This plate is the floor of a six-rotor camera drone's body, and it also has to bring current from an 11.1 V pack to six speed controllers: 31 A in a hover, 92 A for seconds. Measured from its centre, with x to the right and y ahead, six arms stand on it at 30 degrees and every 60 degrees on, each with two M2.5 threads 108 mm out and 11 mm either side of the arm's line; the landing gear hangs from four M3 threads at x ±44 and y ±49.4 mm; the pack's lead arrives from the right, and thin leads must pass down through the plate about 40 and 57 mm from the centre. Each arm pulls outwards with up to 44 N, a hard landing on one corner pushes up with about 400 N at one of the gear's threads and pulls down with about 220 N at the one across from it, and 4,000 plates are needed a year.

The plate has to be structure and wiring at once. An aluminium sheet would need a separate insulated loom, so I use FR4 circuit laminate, 1.6 mm thick, with plus on one face and minus on the other. It is routed and drilled like any board. With copper right up to its sixteen holes, the steel screws would join plus to minus, and a shorted pack can catch fire. So I have the copper on both faces etched away in a 10 mm circle round each landing gear hole and a 7 mm circle round each arm hole, which clears the 7 mm washers and the 4.5 mm screw heads by more than 1 mm all round, and these holes stay unplated.

Six lobes reach out to 116 mm, which leaves about 6 mm of laminate round each 2.7 mm arm hole. Between the lobes the edge comes in to 82 mm, and 22 mm radii blend the two so that the corners don't start cracks. Four 3.4 mm holes take the landing gear; a drop test must show that they stand the 400 N.

Five of the six fields between the arms have two curved slots, 5 mm wide at a 40.5 mm radius and 8.5 mm wide at 57 mm. The thin leads go down through them. The field on the right stays whole, because the pack's lead is soldered there.

The model, in CadQuery:

```python
"""Lower plate."""

import math
import cadquery as cq

PLATE_T = 1.6
ARM_ANGLES = [30 + 60 * k for k in range(6)]
LOWER_HOLES = [(108, 11), (108, -11)]
FRAME_HOLE = 2.7  # unplated; no copper within a 7 mm circle on either face
LOWER_LOBE = (116, 17, 82, 23)  # end radius, half width there, radius of the flat between lobes, half width at the root
LOBE_BLEND = 22
OUTER_SLOT_R, OUTER_SLOT_W, INNER_SLOT_R, INNER_SLOT_W, SLOT_ARC = 57, 8.5, 40.5, 5, 38
HOOP_Y = 49.4
LEG_SCREW_X = 44
M3_CLEAR = 3.4  # unplated; no copper within a 10 mm circle on either face


def turned_by(point, angle):
    """A point (x, y) turned about the origin."""
    c, s = math.cos(math.radians(angle)), math.sin(math.radians(angle))
    return (point[0] * c - point[1] * s, point[0] * s + point[1] * c)


def plate_blank(end_r, end_half, flat_r, root_half):
    root_r = (flat_r - root_half / 2) / math.cos(math.radians(30))
    lobe = [(root_r, -root_half), (end_r, -end_half), (end_r, end_half), (root_r, root_half)]
    return (
        cq.Workplane("XY")
        .polyline([turned_by(p, a) for a in ARM_ANGLES for p in lobe])
        .close()
        .extrude(PLATE_T)
        .edges("|Z")
        .filter(lambda e: math.hypot(e.Center().x, e.Center().y) < end_r)
        .fillet(LOBE_BLEND)
        .edges("|Z")
        .filter(lambda e: math.hypot(e.Center().x, e.Center().y) > end_r)
        .fillet(1.5)
    )


def curved_slot(radius, width, arc):
    inner, outer = radius - width / 2, radius + width / 2
    return (
        cq.Workplane("XY")
        .moveTo(*turned_by((outer, 0), -arc / 2))
        .threePointArc((outer, 0), turned_by((outer, 0), arc / 2))
        .threePointArc(turned_by((radius, width / 2), arc / 2), turned_by((inner, 0), arc / 2))
        .threePointArc((inner, 0), turned_by((inner, 0), -arc / 2))
        .threePointArc(turned_by((radius, -width / 2), -arc / 2), turned_by((outer, 0), -arc / 2))
        .close()
        .extrude(PLATE_T)
    )


def make_lower_plate():
    plate = plate_blank(*LOWER_LOBE)
    outer_slot = curved_slot(OUTER_SLOT_R, OUTER_SLOT_W, SLOT_ARC)
    inner_slot = curved_slot(INNER_SLOT_R, INNER_SLOT_W, SLOT_ARC)
    for angle in range(60, 360, 60):  # the sixth field carries the battery pads
        plate = plate.cut(outer_slot.rotate((0, 0, 0), (0, 0, 1), angle))
        plate = plate.cut(inner_slot.rotate((0, 0, 0), (0, 0, 1), angle))
    return (
        plate.faces(">Z")
        .workplane(origin=(0, 0, 0))
        .pushPoints([turned_by(p, a) for a in ARM_ANGLES for p in LOWER_HOLES])
        .hole(FRAME_HOLE)
        .faces(">Z")
        .workplane(origin=(0, 0, 0))
        .rarray(2 * LEG_SCREW_X, 2 * HOOP_Y, 2, 2)
        .hole(M3_CLEAR)
    )


result = make_lower_plate()
```
